Cables inside a telescopic exoskeleton thigh need a front wall to be fixed to. The wall lies in a recess 74 mm wide and 2 mm deep on the front of a sliding box, and a fixed lid passes 0.2 mm in front of it. Measured from the recess's lower inner corner, across and up, the box has M2.5 threads at (3.5, 123), (70.5, 53) and (70.5, 158). A scale strip fills the corner, 9 mm wide and 110 mm high. Behind the wall sits a cable tie bar with M3 threads at (15, 25), (21, 15), (52, 15) and (58, 25). In front, a cable clip, which runs in a slot of the lid, needs an M3 thread at (24, 160). From there a 6.6 mm cable turns into the box, whose cavity ends 196 mm up. The only load is the cable's pull. 50 are needed a year.

Nothing but the clip may stand proud, because the lid runs 0.2 mm away. A flat plate of 2 mm 5052-H32 fills the recess's depth, and it is cut by laser, drilled and anodised.

It is 73.8 mm wide, 0.1 mm short of the recess each side. The lower inner corner is notched for the scale strip. All seven screws are countersunk; the M3 heads go 1.7 mm deep, which 2 mm of sheet just allows.

The top edge stops 168 mm up. That leaves a 28 mm opening below the end of the cavity, where the cable bends into the box without a hole to thread it through.

The clip's screw would find only four turns of M3 in 2 mm, so a 4.2 mm hole takes a press-in nut from behind.

The model, in build123d:

```python
"""Slider plate left. The recess's lower inner corner lies at (-11, 72); y runs up, and z from the back to the front face."""

import math
from collections import namedtuple
from build123d import *

CLEARANCE = {2.5: 2.9, 3: 3.4, 4: 4.5, 5: 5.5, 6: 6.6, 8: 9, 10: 11}
Gear = namedtuple("Gear", "size radius lug lug_width lug_holes lug_rows dowel bearing link_circle bolt "
                          "boss boss_circle cup spigot spline spline_width spline_z spline_circle spline_bolt")
SMALL = Gear(25, 55, 58, 64, 21, (18, 43), 5, (60, 90, 13), 48, 6, 40, 30, 62, 67, 85, 10, 36, 75, 4)    # CSG-25, RB6013
HEAD = 14
HEAD_TOP = SMALL.lug + HEAD
SLIDER_X = (-11, 63)
SLIDER_Y = (-32, 33)
FACE_PLATE, FACE_TOP, FACE_BOLTS = 2, 240, [(-7.5, 195), (59.5, 125), (59.5, 230)]
TIE_BAR_BOLTS = [(4, 97), (10, 87), (41, 87), (47, 97)]
THIGH_SCALE = (9, 110)
STANDOFF_D = 4.2
Y = Vector(0, 1, 0)
Z = Vector(0, 0, 1)
CUT = Mode.SUBTRACT


def on_z(z, points):
    return [Vector(x, y, z) for x, y in points]


def rounding(before, corner, after):
    """Start, middle and end of the arc at a corner (u, v, radius), and its turn to the left in radians."""
    a, b, c = (Vector(p[0], p[1]) for p in (before, corner, after))
    radius = corner[2] if len(corner) > 2 else 0
    into, out = (b - a).normalized(), (c - b).normalized()
    turn = math.atan2(into.cross(out).Z, into.dot(out))
    leg = radius * math.tan(abs(turn) / 2)
    middle = b + (out - into).normalized() * (radius / math.cos(turn / 2) - radius) if radius else b
    return b - into * leg, middle, b + out * leg, turn


def outline(corners):
    """A face through corners (u, v) or (u, v, radius)."""
    corners = list(corners)
    if sum(a[0] * b[1] - a[1] * b[0] for a, b in zip(corners, corners[1:] + corners[:1])) < 0:
        corners.reverse()
    arcs = [rounding(corners[k - 1], c, corners[(k + 1) % len(corners)]) for k, c in enumerate(corners)]
    edges = []
    for (start, middle, end, _), following in zip(arcs, arcs[1:] + arcs[:1]):
        if (end - start).length > 1e-6:
            edges.append(Edge.make_three_point_arc(start, middle, end))
        if (following[0] - end).length > 1e-6:
            edges.append(Edge.make_line(end, following[0]))
    return Face(Wire(edges))


def extrude_z(sketch, z0, z1, mode=Mode.ADD):
    return extrude(Plane.XY.offset(z0) * sketch, z1 - z0, dir=Z, mode=mode)


def sink(points, way, profile):
    """Cuts a hole of the profile (diameter, depth) along way at each point."""
    corners = [(0, profile[0][1]), *((d / 2, z) for d, z in profile), (0, profile[-1][1])]
    tool = Solid.revolve(Plane.XZ * outline(corners), 360, Axis.Z)
    with Locations(*[Plane(p, z_dir=way) for p in points]):
        add(tool, mode=CUT)


def drilled(points, way, diameter, depth):
    sink(points, way, [(diameter, 0), (diameter, depth)])


def countersunk(points, way, size, depth):
    """For an ISO 10642 head."""
    head = 2.24 * size
    sink(points, way, [(head, 0), (CLEARANCE[size], (head - CLEARANCE[size]) / 2), (CLEARANCE[size], depth)])


CLIP_REACH = 8


def facing(origin, z_dir, y_dir):
    return Plane(origin, Vector(y_dir).cross(Vector(z_dir)), z_dir).location


def clip_hole(clip):
    """Place and way of the screw of a cable clip."""
    return [(clip * Pos(CLIP_REACH, 0, 0)).position], -Plane(clip).z_dir


SLIDER_CLIP = facing((5, SLIDER_Y[0], 232), -Y, Z)

inner, outer = SLIDER_X
notch = (inner + THIGH_SCALE[0] + 0.3, HEAD_TOP + THIGH_SCALE[1] + 0.6)
with BuildPart() as p:
    extrude_z(outline([(notch[0], HEAD_TOP + 0.3), (outer - 0.1, HEAD_TOP + 0.3), (outer - 0.1, FACE_TOP, 2), (inner + 0.1, FACE_TOP, 2),
                       (inner + 0.1, notch[1]), notch]), 0, FACE_PLATE)
    countersunk(on_z(FACE_PLATE, TIE_BAR_BOLTS), -Z, 3, FACE_PLATE)
    countersunk(on_z(FACE_PLATE, FACE_BOLTS), -Z, 2.5, FACE_PLATE)
    drilled([(q.X, q.Z, 0) for q in clip_hole(SLIDER_CLIP)[0]], Z, STANDOFF_D, FACE_PLATE)

result = p.part
```
